First gear of the wheel drive in a toy robot, on the shaft of a small brushed motor. Each toy has two, so 200,000 are needed a year.

Requirements, measured from the motor's mounting face along its shaft, in mm:
- the shaft is steel, 2.0 across and knurled, and ends at 9.4; the motor's nose ends at 1.7;
- the driven wheel is nylon, with 30 teeth of module 0.5, 20 degrees and a profile shift of -0.2. Its teeth lie from 1.9 to 4.4, and it floats 0.2 each way;
- the shafts are 10.1 apart, and the stage reduces 3:1;
- the gearbox's wall stands at 8.1;
- about 7,000 rpm, and 1.3 N mm when the motor stalls;
- greased once, for life.

The 3:1 stage on a 30-tooth wheel fixes ten teeth of module 0.5. So few teeth are undercut at 20 degrees, so the profile is shifted out by 0.2, which thickens their roots. The wheel's shift of -0.2 cancels it, and the pair keeps its 10.0 centre distance with 0.1 of play.

Load is slight: 1.3 N mm on a pitch radius of 2.5 is about 0.5 N at the tooth. Quiet running at 7,000 rpm matters more, and acetal runs well against nylon. Injection moulding gives teeth and bore in one shot, which suits the number.

The length is 3.3. Started at 1.9, just clear of the motor's nose, it ends at 5.2 and covers the wheel when that floats outward. The bore is 1.95, a press fit on the knurl, with a lead-in at both ends so that either may go on first. One millimetre of wall remains under the tooth roots.

The model, in CadQuery:

```python
"""Motor pinion. z runs outward along the shaft from the pinion's inner end, which lies 1.9 from the motor's mounting face."""

import math
import cadquery as cq

SHAFT_D = 2
MODULE = 0.5
SHIFT = 0.2
BACKLASH = 0.04
FACE = 2.5
PINION = 10


def tan(degrees):
    return math.tan(math.radians(degrees))


def polar(r, degrees):
    return r * math.cos(math.radians(degrees)), r * math.sin(math.radians(degrees))


def toothed(count, shift, z0, z1):
    """A pinion with a tooth on +x; its flanks run radially from the base circle down to the root."""
    pitch = MODULE * count / 2
    base, tip, root = pitch * math.cos(math.radians(20)), pitch + MODULE * (0.98 + shift), pitch - MODULE * (1.25 - shift)
    inv = lambda r: math.sqrt(max(r * r / base / base - 1, 0)) - math.acos(min(base / r, 1))
    half = lambda r: math.degrees((MODULE * (math.pi / 2 + 2 * shift * tan(20)) - BACKLASH) / (2 * pitch) + inv(pitch) - inv(r))
    step = 360 / count
    flank = (base, base * 0.55 + tip * 0.45, tip)
    outline = cq.Workplane("XY", origin=(0, 0, z0))
    for k in range(count):
        a = k * step
        rise, fall = [polar(r, a - half(r)) for r in flank], [polar(r, a + half(r)) for r in flank[::-1]]
        foot, heel = polar(root, a - half(base)), polar(root, a + half(base))
        outline = outline.lineTo(*foot) if k else outline.moveTo(*foot)
        outline = (
            outline.lineTo(*rise[0])
            .threePointArc(rise[1], rise[2])
            .lineTo(*fall[0])
            .threePointArc(fall[1], fall[2])
            .lineTo(*heel)
        )
    return outline.close().extrude(z1 - z0)


PRESSED = SHAFT_D - 0.05


def bore(d, z0, z1):
    """A bore with a lead-in at each end."""
    return (
        cq.Workplane("XZ")
        .polyline([(0, z0), (d / 2 + 0.2, z0), (d / 2, z0 + 0.2), (d / 2, z1 - 0.2), (d / 2 + 0.2, z1), (0, z1)])
        .close()
        .revolve(360, (0, 0, 0), (0, 1, 0))
    )


result = toothed(PINION, SHIFT, 0, FACE + 0.8).cut(bore(PRESSED, 0, FACE + 0.8))
```
